Picture the robot's elbow upside down from how it hangs at work. Above it, a 10 mm steel plate carries two guide rings for the hose conduit. The plate stands on a post 39 mm high and reaches forward over the gear case in two arms, each about 140 mm wide. Where the arms leave the post, one ring is some 175 mm away and the other 320 mm.

The conduit tugs at a ring with up to 200 N in any direction each time the arm moves, and the plate nods. Please stiffen the arms near the post. One shape should do for both, ten a year.

The only room is underneath: the gear case's top lies 39 mm below the plate, the elbow's cast rim just behind it 33 mm, and the case has to come off without touching anything. It is warm and splashed there.

A thicker plate would put weight on the elbow, so I add depth only where bending is greatest. Each arm gets one upright rib under it, laser-cut from 8 mm S355, welded on and painted with the plate. The beads stop 5 mm short of the deep end, which stands about 3 mm from the post: a bead round it would hold the plate off its seat. Sealer closes that end before painting.

The rib is 31 mm deep at the post's end, which leaves 8 mm over the gear case and a good 2 mm over the elbow's rim; grind the rim if it is cast high. There it raises the second moment of a 140 mm wide arm from about 12,000 to 120,000 mm⁴, ten times as stiff for little weight.

It is 140 mm long and slopes down to 4 mm at its tip, following the moment as it falls toward the ring. That length ends before the nearer ring's foot, so the same piece serves both arms. The last 8 mm at the deep end stay level before the slope begins.

The model, in OpenSCAD:

```openscad
// Dress rib, drawn lying on its side: y = 0 is the edge welded under the plate, y grows downward from it, and x runs from the post's end to the tip.

$fn = 96;

TRAY = 8;
DRESS_Z = 415;
DRESS_FOOT_Z = 376;

POST = [60, 110, DRESS_Z - DRESS_FOOT_Z];

module dress_rib() {
    linear_extrude(TRAY)
        polygon([[0, 0], [140, 0], [140, 4], [8, POST[2] - 8], [0, POST[2] - 8]]);
}

dress_rib();
```
